A motor-driven telescope must balance on its tilt axis, and at present its front and its underside are too heavy: about 3,700 g mm are missing behind the axis, and 2,100 above it. The weight that supplies them stands on an aluminium bench inside the telescope, 18 mm above the axis, where two M3 threads, 9 mm deep, lie 45.5 mm behind the axis and 18 mm either side of the middle. The space there is 50 mm wide, reaches from 37.5 to 54 mm behind the axis, and is 20 mm high. An M4 adjusting screw in the bench, on the middle line 48 mm behind the axis, stands 0.5 mm out of it and must stay within reach of a 2 mm hexagon key from above. It is dry inside, and the telescope swings at up to 180 degrees per second. 300 a year.

At 45.5 mm behind the axis, 3,700 g mm take 81 g. In aluminium that would be 30 cm³, and the space holds only 16.5 cm³. Brass C360 needs 9.6 cm³, doesn't rust and drills easily.

A length of 15 mm square bar does it, sawn to 45 mm and drilled: no face needs milling. The block is centred over the two threads, so it reaches from 38 to 53 mm behind the axis. Less its holes it has 9.56 cm³, or 81 g. Its middle lies 7.5 mm above the bench and so 25.5 mm above the axis, where 81 g give 2,070 g mm: that balances the height too.

Two 3.4 mm holes, 36 mm apart, take long M3 screws from above. A third hole, 5 mm wide and 2.5 mm behind their line, lets the key through to the adjusting screw, so that the weight can stay on while it is set. It also clears the screw's end by 0.5 mm all round, so that the weight lies flat on the bench.

The model, in FreeCAD:

```python
"""Trim weight. y runs backward from the tilt axis. z = 0 is the weight's underside; only the bench's threads are given from the axis, 18 below the bench."""

import FreeCAD as App
import Part
from FreeCAD import Vector

TRIM = (45, 15, 15)
TRIM_Y = 45.5
TRIM_HOLES = [(x, TRIM_Y, 3.4) for x in (-18, 18)]  # x, y, diameter
TRIM_ACCESS = [(0, 48, 5)]


def drill(shape, holes):
    cuts = [Part.makeCylinder(d / 2, TRIM[2] + 2, Vector(x, y, -1)) for x, y, d in holes]
    return shape.cut(cuts)


weight = Part.makeBox(*TRIM, Vector(-TRIM[0] / 2, TRIM_Y - TRIM[1] / 2, 0))
weight = drill(weight, TRIM_HOLES + TRIM_ACCESS)

result = weight
Part.show(result)
```
